On a carton closer's press, this part comes down over a shut lid and wipes its two end flaps and its front tuck from level to upright against the carton's walls. From the press axis and this part's underside, the lid's top is 10.5 mm below, the folded flaps' outer faces lie at ±128 mm and the tuck's at 46 mm to the front; sprung leaves beside them need 3 mm of room, and guides and lugs round the carton rise to 46 mm below, but one screw head on the front guide, 55 mm in front of the axis, to 43.7 mm. Three M6 screws at -100, 0 and 100 mm clamp it between a press plate and the press's rods, the press pushes with 295 N, glue may smear on it, and six are wanted a year.

Three sides have to be wiped and the fourth is the lid's hinge, so the part is a shallow pan with three flanges and an open back. It is one piece of 2 mm stainless steel, laser-cut and bent, which can be scraped clean of glue. The corners are left open, so each flange bends freely.

The flanges' inner faces stand 4 mm outside the folded flaps, which leaves room for the leaves. They run straight down for 28 mm, then a 12 mm lip leans outward by 30°. The lip's lower edge lands on the level flaps about 10 mm outside their folded faces, well short of their own edges, and turns them down. Its slope and bend then bring them nearly upright, and the leaves press them on the walls. The lower edge slides on the board, so it must be deburred and lightly rounded, or it scores the flaps.

The lip ends 39.4 mm below the underside, more than 6 mm clear of the guides and lugs and more than 4 mm clear of the screw head. Three 6.6 mm holes take the clamping screws.

CAD program (CadQuery, mm):

```python
"""Tucker pan. Its three flared flanges wipe the lid's flaps down."""

import math
import cadquery as cq

CLEAR = {3: 3.4, 4: 4.5, 5: 5.5, 6: 6.6, 8: 9, 10: 11}  # clearance holes, ISO 273

CARTON = (254, 180, 60)
BOARD_T = 1
PRESS_Y = -45
PAN_T = 2
PRESS_ROD_X = 100
PAN_PLAY, PAN_DEEP, PAN_BACK, FLARE, FLARE_ANGLE = 4, 28, 44, 12, 30


def outline(*corners):
    """A sketch through corners (u, v) or (u, v, radius)."""
    points = [c[:2] for c in corners]
    s = cq.Sketch().polygon([*points, points[0]])
    for u, v, radius in (c for c in corners if len(c) > 2):
        s = s.vertices(cq.selectors.NearestToPointSelector((u, v, 0))).fillet(radius).reset()
    return s


def bent_section(thick, radius, *corners):
    """The section of a bent sheet whose outer face runs through corners; the metal lies to the left."""
    points = [cq.Vector(*c) for c in corners]
    ways = [(b - a).normalized() for a, b in zip(points, points[1:])]
    normals = [cq.Vector(-w.y, w.x) for w in ways]
    right, left = [corners[0]], [(points[0] + normals[0] * thick).toTuple()[:2]]
    for p, a, b, m, n in zip(points[1:], ways, ways[1:], normals, normals[1:]):
        q, turns_left = p + (m + n) * (thick / (1 + m.dot(n))), a.cross(b).z > 0
        right.append((p.x, p.y, radius + thick * turns_left))
        left.append((q.x, q.y, radius + thick * (not turns_left)))
    return outline(*right, corners[-1], (points[-1] + normals[-1] * thick).toTuple()[:2], *left[::-1])


def flap_faces():
    """The outer faces of the folded end flaps and tuck, from the press's axis."""
    return CARTON[0] / 2 + BOARD_T, CARTON[1] / 2 + PRESS_Y + BOARD_T


def flared(out, z, length):
    """A corner and the end of the lip that leans outward from it."""
    return (out, z), (out + length * math.sin(math.radians(FLARE_ANGLE)), z - length * math.cos(math.radians(FLARE_ANGLE)))


def flange(out, side):
    return [(side * u, v) for u, v in ((out, t), *flared(out, -PAN_DEEP, FLARE))]


t, (x, y) = PAN_T, (v + PAN_PLAY + PAN_T for v in flap_faces())

sides = (
    cq.Workplane("XZ", origin=(0, PAN_BACK, 0))
    .placeSketch(bent_section(t, t, *flange(x, 1)[::-1], *flange(x, -1)))
    .extrude(PAN_BACK + y - 3 * t)
)
front = (
    cq.Workplane("YZ", origin=(3 * t - x, 0, 0))
    .placeSketch(bent_section(t, t, (PAN_BACK, t), *flange(y, -1)))
    .extrude(2 * x - 6 * t)
)
holes = (
    cq.Workplane("XY")
    .pushPoints([(-PRESS_ROD_X, 0), (0, 0), (PRESS_ROD_X, 0)])
    .circle(CLEAR[6] / 2)
    .extrude(t)
)

result = sides.union(front).cut(holes)
```
